Requirements for the link that hangs a robot's forearm on the elbow joint's output:

- Datum: the elbow's axis where it crosses the forearm's axis; x outward, y back, z up.
- Elbow output face at x 39, looking outward: 56 mm across, 20 mm pilot, six M4 threads on a 44 mm circle, 3 mm dowel. The joint's 80 mm flange lies just inside it.
- The next joint twists the forearm. Its flange seat is at z -103, with the 54 mm body upward and eight 3.4 mm holes on a 60 mm circle.
- Wires leave the elbow's centre outward and enter the next joint from outside, the power at z -76 and the signals at z -68.6. Plugs measure up to 10.3 × 5.3 mm.
- Two cover halves rest at z -95 and are held at x ±8, y ±40.
- The covers' inside is an ellipse, half-axes 49.5 (x) and 47.5 (y).
- Load at the elbow: 32 N m of bending in any direction, 70 N m peak about its axis.

Both arms need one; 50 robots a year.

The elbow drives from one side, while the next joint sits on the forearm's axis. The link is therefore an angle: a plate down the outside and a foot that turns in under the elbow. I mill it from one piece of 7075.

The plate is 8 mm thick over the output. Below the elbow's flange there is room inward, so the stem grows to 17 mm. The weak place is just above that, where the plate is 36 mm wide and loses a wire groove of 10 × 3 mm. There 32 N m gives 32,000 / 304 = about 105 MPa.

The groove leads the wires down to a slot 13 mm wide, which passes the plugs one by one.

The 8 mm foot takes the next joint's body and carries two ears, each with two M2.5 threads for the covers. Front and back are alike, so turned round it serves the other arm.

CAD program (build123d, mm):

```python
"""Forearm crank."""

import math
from dataclasses import dataclass
from functools import cache
from build123d import *

FOREARM = 200
DOWN = (Align.CENTER, Align.CENTER, Align.MAX)
CUT = Mode.SUBTRACT


def polar(radius, degrees):
    return radius * math.cos(math.radians(degrees)), radius * math.sin(math.radians(degrees))


def across(x):
    """Sketch plane square to x: its axes are y and z."""
    return Plane.YZ.offset(x)


def lobe(radius, start, end, *corners):
    """A face bounded by an arc about the origin, anticlockwise from start to end, and then by corners."""
    arc = Edge.make_three_point_arc(polar(radius, start), polar(radius, (start + end) / 2), polar(radius, end))
    way = Wire.make_polygon([polar(radius, end), *(c[:2] for c in corners), polar(radius, start)], close=False)
    face = Face(Wire([arc, *way.edges()]))
    for u, v, r in (c for c in corners if len(c) == 3):
        face = face.fillet_2d(r, [min(face.vertices(), key=lambda p: math.hypot(p.X - u, p.Y - v))])
    return face if face.normal_at().Z > 0 else -face


def slab(plane, face, thick):
    """The face laid on the plane and raised along its normal."""
    return Solid.extrude(plane * face, plane.z_dir * thick)


METRIC = {2.5: (0.45, 2.9, 4.5), 3: (0.5, 3.4, 5.5), 4: (0.7, 4.5, 7), 5: (0.8, 5.5, 8.5), 6: (1, 6.6, 10), 8: (1.25, 9, 13), 12: (1.75, 13, 18)}
H7 = 0.01  # a reamed or bored hole stands this much over its name


def drill(d, depth):
    """Holes that go down from the current locations."""
    Cylinder(d / 2, depth, align=DOWN, mode=CUT)


def lead_in(d, size=0.5):
    Cone(d / 2, d / 2 + size, size, align=DOWN, mode=CUT)


def circle(pcd, angles):
    return Locations(*(polar(pcd / 2, a) for a in angles))


def spots(plane, points):
    return Locations(*(plane.location * Pos(*p) for p in points))


XT30 = (10.3, 5.3, 9)
LATCH2 = (8.2, 3.6, 7)
LATCH4 = (9.8, 3.6, 6)
LEG_BLOCK = (32.4, 9.6)


@dataclass(frozen=True)
class Size:
    """One size of joint. Its output face is z = 0 and it lies below; depths count down from there, and its wires leave toward +x."""

    name: int  # frame size
    teeth: int  # size of the strain wave gear in it
    d: float  # reducer and housing flange
    body: float  # housing behind the flange, which a link's ring takes
    pcd: float  # ring screws: circle, thread, number
    m: float
    count: int
    out: float  # output ring: diameter, thickness, screw circle, thread, angles, dowel
    race: float
    out_pcd: float
    out_m: float
    out_angles: tuple
    dowel: float
    gear: float  # length of the reducer
    cup: float  # diameter of the flexspline
    flange: float
    motor: tuple  # outside, stack, length over the windings, stator bore, rotor bore
    ball: tuple  # rotor bearings: bore, outside, width
    seals: tuple  # outside of the seals on rotor shaft and wire tube, and their width
    flats: float  # across the flats at both ends of the rotor shaft
    phase: tuple  # outside of a motor core, and the hole that the three pass
    bore: float  # free bore, which the largest plug of its lead passes
    pilot: float  # head of the tube, on which a link centres
    brake: tuple  # outside, length, holding torque
    cap_pcd: float
    cap_m: float
    cap_angles: tuple
    length: float
    grams: tuple  # reducer, stator, rotor, brake, drive
    skirt: tuple = (3, 3)  # the housing's spigot for the cap: how much smaller than the body, and its length
    dome: float = 0  # the cap's middle stands this far beyond its face
    onward: tuple = XT30  # the inner socket for 48 V

    step = property(lambda s: max(s.m + 2, 1.5 * s.m))  # where the ring screws' heads bear
    seat = property(lambda s: s.gear + s.flange)
    ring_angles = property(lambda s: [(k + 0.5) * 360 / s.count for k in range(s.count)])
    register = property(lambda s: max(s.motor[0] + 2, s.cup + 8))  # the housing's mouth, in which reducer and shield centre
    shield = property(lambda s: s.gear + 1.5)
    seal_back = property(lambda s: s.shield - 0.8)  # a lip in the shield, between the shaft's seal and the wave washer
    front_ball = property(lambda s: s.shield + 1)
    winding = property(lambda s: (s.motor[2] - s.motor[1]) / 2)
    stack = property(lambda s: max(s.gear + 4.5 + s.winding, s.front_ball + s.ball[2] + 1))
    web = property(lambda s: s.stack + s.motor[1] + s.winding + 0.5)
    back = property(lambda s: s.web + s.ball[2] + 1)
    board = property(lambda s: s.back + s.brake[1] + 1)
    chamber = property(lambda s: s.board + BOARD)
    spigot = property(lambda s: s.body - s.skirt[0])
    cap_play = property(lambda s: 0.05 if s.dome else 0.1)  # closer where the cap carries an idler bearing
    rim = property(lambda s: s.back - s.skirt[1])  # the shoulder on which the cap seats
    floor = property(lambda s: s.length + s.dome - 1.5)
    room = property(lambda s: s.cap_pcd - METRIC[s.cap_m][2] - (7 if s.dome else 2.5))  # over the drive, inside the cap's screws
    tube = property(lambda s: s.bore + 2)
    journal = property(lambda s: s.tube - 0.5)  # the tube's free end: it carries the output's encoder ring, and rests in the drive's bush
    nose = property(lambda s: s.ball[0] - 1)
    collar = property(lambda s: s.ball[0] + 2.5)  # what bears on a bearing's inner ring
    hub = property(lambda s: s.seal_back - s.seals[2] - 0.5)  # back of the wave generator's hub
    tip = property(lambda s: s.hub - 7)  # front end of the rotor shaft, on which that hub stops
    tail = property(lambda s: s.back + s.brake[1] - 2)
    disc = property(lambda s: s.brake[0] - 19)
    brake_m = property(lambda s: min(s.cap_m, 3))
    brake_sink = property(lambda s: s.board - s.brake_m - 0.5)
    notch = property(lambda s: LEG_BLOCK[0] + 0.6 if s.dome else 12)
    plug_in = property(lambda s: math.floor(math.sqrt(s.body**2 - s.notch**2) / 2))  # the outer sockets' mouths, flush in the cap's side
    inlet = property(lambda s: (s.back + s.board) / 2 + 0.5)  # and their depth under the drive
    signals = property(lambda s: s.chamber + LATCH4[1] / 2)  # an arm's signal sockets lie on top of it
    sockets_end = property(lambda s: s.board if s.dome else s.chamber + LATCH4[1])
    plug_out = property(lambda s: s.tube / 2 + (4 if s.onward is LATCH2 else 6))  # the inner sockets' mouths, which look at the bore
    outlet = property(lambda s: s.chamber + (LEG_BLOCK if s.dome else s.onward)[1] / 2)
    lead_r = property(lambda s: min(s.motor[0] / 2 - 5, s.cap_pcd / 2))  # the motor's cores come up here, and turn in to their socket
    motor_lead = property(lambda s: polar(s.lead_r, LEAD_ANGLE))
    lead_turn = property(lambda s: s.chamber + 1.3 * s.phase[0] + 0.5)
    lead_top = property(lambda s: round(s.lead_turn + 1.1 * s.phase[0] + 0.4, 1))
    lead_end = property(lambda s: s.lead_r - BEND * s.phase[0] - 0.5)
    cap_sink = property(lambda s: s.length - s.cap_m - 0.3)


BOARD = 1.6
BEND = 3.5  # radius of a bend in a wire, in its diameters
SIX = (0, 45, 135, 180, 225, 315)
DOWEL_ANGLE = 90
LEAD_ANGLE = 120
S14 = Size(14, 14, 66, 54, 60, 3, 8, 42, 8, 31.5, 3, SIX, 3, 27, 36, 5, (50, 8, 16, 35, 26), (17, 26, 5), (23, 16, 3), 15, (1.3, 4.5), 10, 18, (50, 8, 0.3), 44, 2.5, (60, 180, 300), 72,
           (380, 88, 26, 70, 26), onward=LATCH2)
S20 = Size(20, 20, 80, 66, 73, 3, 8, 56, 10, 44, 4, SIX, 3, 32, 52, 6, (60, 12, 19, 43, 33), (20, 27, 4), (26, 20, 4), 18, (1.5, 4.5), 12, 20, (62, 8, 0.8), 55, 2.5, (60, 180, 300), 80,
           (700, 160, 54, 120, 35))


def ring_seat(s, plane, thick):
    """Where a link takes a joint's housing; the plane is the face under the flange, and looks toward the output."""
    with Locations(plane):
        drill(s.body + H7, thick)
        lead_in(s.body + H7)
        with circle(s.pcd, s.ring_angles):
            drill(s.m, thick)


def output_seat(s, plane, thick, sink=0.0, blind=False):
    """Where a link lies on a joint's output; the plane is that face, and looks at the joint. The dowel lies toward its +y."""
    with Locations(plane):
        drill(s.pilot + H7, thick)
        lead_in(s.pilot + H7)
        with circle(s.out_pcd, s.out_angles):
            drill(METRIC[s.out_m][1], thick)
        with circle(s.out_pcd, [DOWEL_ANGLE]):
            drill(s.dowel + H7, s.dowel + 1.2 if blind else thick)
            if blind:
                drill(s.dowel - 0.2, s.dowel + 2.5)
    if sink:
        with Locations(plane.offset(sink - thick)), circle(s.out_pcd, s.out_angles):
            drill(METRIC[s.out_m][2] + 1, sink)


def at_x(x, way, up=1):
    """Plane square to x that looks along way, with its +y up or down."""
    return Plane((x, 0, 0), x_dir=(0, way * up, 0), z_dir=(way, 0, 0))


ELBOW_OUT_FACE = 39
WRIST_OUT_FACE = 32
A5_OUT = -135
GROOVE = (10, 3)  # wire groove in an output plate: width, depth


@dataclass(frozen=True)
class Fork:
    """A link from a twist joint's output down to the ring of the cross joint that follows."""

    size: Size
    out: float
    rise: float
    ring: float
    thick: float
    stem: float
    disc: float
    holes: tuple = ()  # angles of small blind holes in the ring's rim


@dataclass(frozen=True)
class Crank:
    """A link from a cross joint's output down to the ring of the size 14 twist joint that follows."""

    size: Size
    out: float
    thick: float
    disc: float
    half: float
    drop: float
    ears: tuple
    wing: tuple  # the stem is wider inside the shell: half width, and up to where

    face = property(lambda c: c.out + c.thick)
    way_in = property(lambda c: c.drop - S14.seat + S14.inlet)  # the wires turn in here, to the next joint's socket


WRIST_FORK = Fork(S14, WRIST_OUT_FACE, FOREARM + A5_OUT, 35, 8, 16, 6)
FOREARM_CRANK = Crank(S20, ELBOW_OUT_FACE, 8, 39, 14.5, A5_OUT + S14.seat, ((-8, 40), (8, 40)), (26, 41))
CRANK_FOOT, STEM_IN = 8, 30  # a crank's stem is thickened inward to here, beside the next joint
CRANK_SLOT = (13, -3, 10)


@cache
def make_crank(c):
    """Its origin is on the cross joint's axis; an ear at front and back, with two threads each, takes the shells."""
    s, x1, r, (wing, wing_to) = c.size, c.face, WRIST_FORK.ring, c.wing
    (xa, y), (xb, _) = c.ears
    edge = [(xa - 4, -y - 3.5, 4), (xb + 4, -y - 3.5, 4), (STEM_IN - 3.5, -wing, 4.5), (STEM_IN, -wing)]
    side = lambda half: lobe(c.disc, -40, 220, (-half, -c.disc * 1.07, 12), (-half, c.drop), (half, c.drop), (half, -c.disc * 1.07, 12))
    drum = Face(Wire.make_circle(s.d / 2 + 1.5))
    with BuildPart() as crank:
        add(slab(across(c.out), side(c.half), c.thick))
        add(slab(across(c.out), side(wing), wing_to - c.out))
        add(slab(across(STEM_IN), side(wing), c.out - STEM_IN).cut(slab(across(0), drum, x1)))
        add(slab(Plane.XY.offset(c.drop), lobe(r, 150, 210, *edge, *((u, -v, *more) for u, v, *more in edge[::-1])), CRANK_FOOT))
        output_seat(s, at_x(c.out, -1), c.thick, sink=s.out_m)
        ring_seat(S14, Plane((0, 0, c.drop), x_dir=(1, 0, 0), z_dir=(0, 0, -1)), CRANK_FOOT)
        with spots(Plane.XY.offset(c.drop + CRANK_FOOT), [(u, side * v) for u, v in c.ears for side in (1, -1)]):
            drill(2.5, CRANK_FOOT)
        with BuildSketch(across(x1)):
            SlotCenterPoint((0, c.way_in / 2), (0, 0), GROOVE[0])
        extrude(amount=-GROOVE[1], mode=CUT)
        width, low, high = CRANK_SLOT
        with BuildSketch(across(x1)):
            SlotCenterPoint((0, c.way_in + (low + high) / 2), (0, c.way_in + high), width)
        extrude(amount=STEM_IN - x1, mode=CUT)
    return crank.part


result = make_crank(FOREARM_CRANK)
```
